Please design the bearing housing for the steered front wheel of a 120 kg tug. Datum: steering axis and underside of the steel bridge above it, heights positive upward.

The bridge is 5 thick, with a 56 opening and four 6.6 holes on a 74 circle, at 45 degrees to the centre line; screws come from above. The kingpin turns in two 30204 taper roller bearings (20 × 47 × 15.25, outer rings 12 wide). Its collar, 30 across, carries the lower inner ring at −44. A spacer of the same diameter, cut to suit, lies on the upper one. Each runs in a seal 30 × 47 × 7.

The fork's top is at −57 and a pulley begins at +9.5. In braking the wheel pushes up with 550 N and sideways with up to 330 N at the ground, 200 below the datum. Floors are mopped. We build 80 a year.

The side force makes 330 × 0.2 = 66 N m at the bridge, so the bearings should stand as far apart as the room allows. The lower one starts at −44. The upper seal fills 0 to +7, so the upper bearing ends at −1.5. That leaves a land of 12 between the outer rings. Their backs face each other across it, which spreads the lines of force further.

At 80 a year a casting tool doesn't pay. The housing is turned from 6061-T6 bar and bored from both ends. The seats are 46.97, a press fit for the 47 rings, and the land's bore is 41, which leaves shoulders of 3. Bearings and seals share one bore size.

The 12 thick flange lies under the bridge, so the wheel load presses it home. It gives the M6 threads two diameters of depth in aluminium. A 55.7 pilot centres the housing in the opening. The body is 60 across and ends at −53, 4 above the fork.

The part in FreeCAD (millimetres):

```python
"""Kingpin housing."""

import math
import FreeCAD as App
import Part
from FreeCAD import Vector


def sin(degrees):
    return math.sin(math.radians(degrees))


def cos(degrees):
    return math.cos(math.radians(degrees))


def circle_of(count, diameter, start=0):
    return [(diameter / 2 * cos(start + 360 * k / count), diameter / 2 * sin(start + 360 * k / count)) for k in range(count)]


UP = Vector(0, 0, 1)
DOWN = Vector(0, 0, -1)
CROWN_Z = 133
CROWN_T = 10
BRIDGE_Z = 200
TAPER_OD = 47
TAPER_T = 15.25
TAPER_LAND = 12
COLLAR_L = 13
KINGPIN_Z = CROWN_Z + CROWN_T
LOWER_CUP_Z = KINGPIN_Z + COLLAR_L + TAPER_T
UPPER_CUP_Z = LOWER_CUP_Z + TAPER_LAND
HOUSING_D, HOUSING_L, HOUSING_FLANGE, HOUSING_PILOT = 60, 53, (88, 12), (56, 7)
HOUSING_SCREWS = circle_of(4, 74, 45)

HOUSING_BORES = [Part.makeCylinder(6 / 2, HOUSING_FLANGE[1], Vector(x, y, 0), DOWN) for x, y in HOUSING_SCREWS]


def steps(*rows, edge=0.5):
    """A turned contour as (radius, z), from rows of (diameter, from z, to z). Outside corners are chamfered; a negative edge is for a bore."""
    points = []
    for k, (d, low, high) in enumerate(rows):
        proud = [not 0 <= n < len(rows) or (d - rows[n][0]) / edge > 2 for n in (k - 1, k + 1)]
        points += [(d / 2 - edge, low), (d / 2, low + abs(edge))] if proud[0] else [(d / 2, low)]
        points += [(d / 2, high - abs(edge)), (d / 2 - edge, high)] if proud[1] else [(d / 2, high)]
    return points


HOUSING_OUTSIDE = steps((HOUSING_D, -HOUSING_L, -HOUSING_FLANGE[1]), (HOUSING_FLANGE[0], -HOUSING_FLANGE[1], 0), (HOUSING_PILOT[0] - 0.3, 0, HOUSING_PILOT[1]))
HOUSING_INSIDE = steps((TAPER_OD - 0.03, -HOUSING_L, LOWER_CUP_Z - BRIDGE_Z), (TAPER_OD - 6, LOWER_CUP_Z - BRIDGE_Z, UPPER_CUP_Z - BRIDGE_Z),
                       (TAPER_OD - 0.03, UPPER_CUP_Z - BRIDGE_Z, HOUSING_PILOT[1]), edge=-0.8)


def section(outside, inside):
    """The half section of a round piece, to be revolved about z."""
    points = [Vector(r, 0, z) for r, z in [*outside, *inside[::-1]]]
    return Part.Face(Part.makePolygon(points + points[:1]))


housing = section(HOUSING_OUTSIDE, HOUSING_INSIDE).revolve(Vector(0, 0, 0), UP, 360)
housing = housing.cut(HOUSING_BORES)

result = housing
Part.show(result)
```
